This housing joins the foot, screw bearing and motor of an electric leg, and encloses the belt between them. Origin: screw axis at the top face; x toward the motor.

- On top: a bearing housing with a 60 mm pilot at the origin, and a motor at x = 117 that must slide ±2 mm to tension the belt. Motor: 95 mm pilot, four M8 on a 115 mm circle, fixed from below with 16 mm washers.
- Shafts, pulleys and end screws reach 48.5 mm below the top. The belt's outer radius at the screw is 30.3 mm.
- Below: a foot ring, 108 mm outside and 70 mm inside, with 6 mm dowels at (0, ±44), and a flat cover on three M5 screws.
- Four M8 tie screws at (±20, ±41) pass from foot to bearing housing and carry 8.3 kN.
- On the back: two M5 screws 72 mm apart, 31 mm down, for a guard.
- 18 a year.

Eighteen a year do not pay for a casting pattern when the shape is a block with one pocket, so it is milled from 6061 plate: the pocket from below, the seats from above.

The case is 52 mm high, which leaves 3.5 mm between the end screws and the cover. A 10 mm roof carries the bearing housing and motor. The motor's pilot and its four screws sit in slots with 4 mm of travel.

The pocket has two widths. Round the screw it is 66 mm, which clears the belt by 2.7 mm and leaves 22 mm walls for the tie screws and dowels. Under the motor it widens to 98 mm, because the washers reach 48.7 mm from the centre line. Its 8.5 mm corners just let the outer washers slide to the end of their slots. The side walls there are 6 mm, and the front wall is 11 mm so that it can take a cover screw.

CAD program (CadQuery, mm):

```python
"""Belt case. Z runs up the screw axis from the leg's foot pin, so the top face lies at z = 165."""

import math
import cadquery as cq

CLEAR = {3: 3.4, 4: 4.5, 5: 5.5, 6: 6.6, 8: 9, 10: 11, 12: 13.5}  # clearance holes
SIDES = (1, -1)
CUP_DOWEL, CUP_DOWELS, CUP_DOWEL_DEPTH = (6, 16), [(0, 44), (0, -44)], 10
TIE_HOLES = [(x, y) for x in (20, -20) for y in (41, -41)]
CASE_BOTTOM, CASE_TOP, CASE_ROOF = 113, 165, 10
CASE_BACK, CASE_FRONT, CASE_WIDTH, CASE_R = -55, 179, 110, 12
CASE_NARROW, CASE_WIDE, CASE_STEP, CASE_END, POCKET_R = 66, 98, 64, 168, 8.5
COVER_HOLES = [(50, 44), (50, -44), (174, 0)]
BELT_CENTRES, BELT_ADJUST = 117, 4
HOUSING_PILOT = 60
JUNCTION_HOLES = 72
JUNCTION_HOLE_Z = 134
MOTOR_PILOT = 95
MOTOR_HOLES = 115
MOTOR_SQUARE = MOTOR_HOLES / math.sqrt(2)


def case_block(start, end, width, height):
    return cq.Workplane("XY", origin=(start, 0, CASE_BOTTOM)).box(
        end - start, width, height, centered=(False, True, False)
    )


case = case_block(CASE_BACK, CASE_FRONT, CASE_WIDTH, CASE_TOP - CASE_BOTTOM).edges("|Z").fillet(CASE_R)

pocket_depth = CASE_TOP - CASE_ROOF - CASE_BOTTOM
narrow = case_block(-CASE_NARROW / 2, CASE_STEP, CASE_NARROW, pocket_depth).edges("|Z and <X").fillet(POCKET_R)
wide = case_block(CASE_STEP, CASE_END, CASE_WIDE, pocket_depth).edges("|Z").fillet(POCKET_R)
case = case.cut(narrow.union(wide))

roof_openings = (
    cq.Workplane("XY", origin=(0, 0, CASE_TOP))
    .circle(HOUSING_PILOT / 2)
    .center(BELT_CENTRES, 0)  # the motor slides to tension the belt
    .slot2D(BELT_ADJUST + MOTOR_PILOT + 0.2, MOTOR_PILOT + 0.2)
    .rarray(MOTOR_SQUARE, MOTOR_SQUARE, 2, 2)
    .slot2D(BELT_ADJUST + CLEAR[8], CLEAR[8])
    .extrude(-CASE_ROOF)
)
case = case.cut(roof_openings)

tie_holes = cq.Workplane("XY").pushPoints(TIE_HOLES).circle(CLEAR[8] / 2).extrude(CASE_TOP + 1)
cover_holes = (
    cq.Workplane("XY", origin=(0, 0, CASE_BOTTOM))
    .pushPoints(COVER_HOLES)
    .circle(5 / 2)
    .extrude(13)
)
cup_dowel_holes = (
    cq.Workplane("XY", origin=(0, 0, CASE_BOTTOM))
    .pushPoints(CUP_DOWELS)
    .circle((CUP_DOWEL[0] + 0.1) / 2)
    .extrude(CUP_DOWEL_DEPTH)
)
junction_holes = (
    cq.Workplane("YZ", origin=(CASE_BACK, 0, JUNCTION_HOLE_Z))
    .pushPoints([(side * JUNCTION_HOLES / 2, 0) for side in SIDES])
    .circle(5 / 2)
    .extrude(13)
)
case = case.cut(tie_holes).cut(cover_holes).cut(cup_dowel_holes).cut(junction_holes)

result = case
```
